- Links the two worm stages of a rotary table's hand-cranked tilt drive: the crank's worm turns it, and it turns the tilt worm's shaft.
- 600 a year.
- Datum: the mesh plane, measured along the gear's axis, up positive. Millimetres.
- Crank worm: hardened steel, right-hand, two starts, module 1.5, 20°, 18 pitch diameter, axis 22.5 away and at right angles. Its thread is cut 0.1 thin. Ratio: 9 to 1.
- Shaft: 11.96 diameter, with a 4 × 4 × 16 key centred at −3 and an 18 mm shoulder at +7.
- Below, at −13, it rests on the 12 × 26 race of a thrust bearing.
- It passes 5.45 N m to the shaft, and up to 2,375 N of the shaft's thrust goes through it to the bearing.
- It enters with the shaft through a 33 bore.
- No shims set its height. Greased; hand-turned.
- Our gear hobber feeds only along a gear's axis.

Nine to one from a two-start worm means 18 teeth. At module 1.5 the gear is 31.5 mm across, which passes the 33 mm bore.

The rim is throated, so it wraps the worm and bears along lines instead of at a point. A hobber that feeds only along the gear's axis cannot cut that, so the blank is turned and the teeth are ball-milled on five axes. It is a dear way to make a small gear. Aluminium bronze runs well on the hardened worm; the tooth load is 5.45 / 0.0135 = 400 N.

A throated gear is sensitive to its height, and nothing adjusts it here. I cut the teeth 0.1 mm thin, which with the worm gives 0.2 mm of backlash.

The toothed face is 14 mm wide, too short for the 16 mm key. A hub, 20 mm across and 6 mm long, brings the length to 20 mm and rests on the bearing's race.

The model, in CadQuery:

```python
"""Intermediate gear."""

import cadquery as cq
from math import acos, atan2, cos, degrees, hypot, pi, radians, sin, sqrt, tan

EDGE = 0.5
KEYS = {4: (2.5, 1.8), 5: (3, 2.3)}  # DIN 6885 by width: depth in the shaft, depth in the hub
INPUT_M, INPUT_TEETH, INPUT_FACE, INPUT_WORM_D, INPUT_STARTS = 1.5, 18, 14, 18, 2
GEAR_HUB_D = 20
GEAR_HUB_L = 6
TILT_JOURNAL = 12
BACKLASH = 0.1  # taken off wheel and worm alike; the input pair runs without shims
FLANK = tan(radians(20))


def polar(r, angle):
    return r * cos(radians(angle)), r * sin(radians(angle))


def keyway(bore, width):
    return cq.Workplane("XY").box(bore / 2 + KEYS[width][1], width, 500, centered=(False, True, True))


def root_width(module):
    return pi * module / 2 + BACKLASH - 2.5 * module * FLANK


def throat(module, count, worm):
    """A worm wheel's outer radius, and the centre and radius of the hollow in its rim."""
    return module * (count + 3) / 2, (module * count + worm) / 2, worm / 2 - module


def tooth_gap(module, count, face, worm, starts):
    """The gap on +x that a right-hand worm leaves as it rolls through its wheel."""
    pitch, reach = module * count / 2, worm / 2 + 1.25 * module
    centres, slices = pitch + worm / 2, []

    def flank(r, z, side):
        def swept(a):  # how far round the wheel the worm's flank reaches, with the wheel turned by a
            across = centres - r * cos(a)
            half = root_width(module) / 2 + (reach - hypot(across, z)) * FLANK
            return side * a + (half - side * (r * sin(a) - starts * module / 2 * atan2(z, across))) / pitch

        span = acos(min((centres - sqrt(reach ** 2 - z ** 2)) / r, 1))
        return cq.Vector(*polar(r, side * degrees(max(swept(span * k / 50) for k in range(-50, 51)))), z)

    for z in [(face / 2 + 0.2) * k / 3 for k in range(-3, 4)]:
        radii = [centres - sqrt(reach ** 2 - z ** 2) + 2.9 * module * (k / 6) ** 1.5 for k in range(7)]
        rise, fall = ([flank(r, z, side) for r in radii[::-side]] for side in (-1, 1))
        slices.append(cq.Wire.assembleEdges([
            cq.Edge.makeSpline(rise, parameters=range(7)), cq.Edge.makeLine(rise[-1], fall[0]),
            cq.Edge.makeSpline(fall, parameters=range(7)), cq.Edge.makeLine(fall[-1], rise[0])]))
    return cq.Solid.makeLoft(slices)


def teeth(module, count, face, worm, starts=1):
    """A throated rim about z = 0, which wraps its worm and bears on it along lines; a tooth stands on +x."""
    outer, centres, hollow = throat(module, count, worm)
    rim = (
        cq.Workplane("XY")
        .circle(outer)
        .extrude(face / 2, both=True)
        .cut(cq.Workplane(obj=cq.Solid.makeTorus(centres, hollow)))
    )
    gap = tooth_gap(module, count, face, worm, starts)
    gaps = [gap.moved(cq.Location((0, 0, 0), (0, 0, 1), (k + 0.5) * 360 / count)) for k in range(count)]
    return cq.Workplane(obj=rim.val().cut(*gaps))


GEAR_END = -INPUT_FACE / 2 - GEAR_HUB_L
GEAR_BORE = [
    (0, GEAR_END),
    (TILT_JOURNAL / 2 + EDGE, GEAR_END),
    (TILT_JOURNAL / 2, GEAR_END + EDGE),
    (TILT_JOURNAL / 2, INPUT_FACE / 2 - EDGE),
    (TILT_JOURNAL / 2 + EDGE, INPUT_FACE / 2),
    (0, INPUT_FACE / 2),
]

hub = cq.Workplane("XY").circle(GEAR_HUB_D / 2).extrude(GEAR_END)
bore = cq.Workplane("XZ").polyline(GEAR_BORE).close().revolve(360, (0, 0), (0, 1))

gear = (
    teeth(INPUT_M, INPUT_TEETH, INPUT_FACE, INPUT_WORM_D, INPUT_STARTS)
    .union(hub)
    .cut(bore)
    .cut(keyway(TILT_JOURNAL, 4))
)

result = gear
```
